A hand-pumped cylinder of 50 mm bore, at up to 200 bar, swings a holding arm on a transporter. Its lower end needs an anchor on an upright steel face. The 20 mm pin lies 34 mm out from that face, and the cylinder's clevis has a 20 mm slot and a round end of 24 mm radius about the pin. The face reaches 32 mm above the pin's height and 51 mm below it. The cylinder stands nearly upright and swings between 16° away from the face and 5° toward it. The pin mustn't turn in the anchor. Two are needed this year.

At 200 bar the cylinder pushes with 1,963 mm² × 20 MPa = 39 kN, almost parallel to the face, so the lug is a short cantilever.

I cut it from 19.05 mm S355 plate, which leaves about 1 mm in the clevis slot. The foot is 56 mm long and fits the face. There 39 kN × 34 mm bends it to about 134 MPa. The sides run straight from the foot to a nose of 24 mm radius about the pin, the same as the clevis's, and the clevis's round end clears the face by 10 mm.

The hole is reamed 0.02 mm under 20, so the pin is pressed in and turns only in the clevis. It bears on the lug with 103 MPa. The lug is welded to the face.

The model, in OpenSCAD:

```openscad
// Ram lug.

$fn = 96;

T3_4 = 19.05;
DOWEL_TIGHT = 0.02;
BEAM_X = 840;
ARM_BASE = [230, 300];
RAM_FOOT = [691, 1297];
RAM_PIN_D = 20;
eps = 0.01;

// A lug that stands on y = 0 and ends in a round of radius r about its eye.
module nosed(foot_from, foot_to, eye, r) {
    hull() {
        polygon([[foot_from, 0], [foot_to, 0], eye]);
        translate(eye) circle(r);
    }
}

SKIRT_X = BEAM_X - ARM_BASE[0] / 2;

eye = [0, SKIRT_X - RAM_FOOT[0]];

difference() {
    linear_extrude(T3_4) nosed(-28, 28, eye, 24);
    translate([eye[0], eye[1], -eps])
        cylinder(d = RAM_PIN_D - DOWEL_TIGHT, h = T3_4 + 2 * eps);
}
```
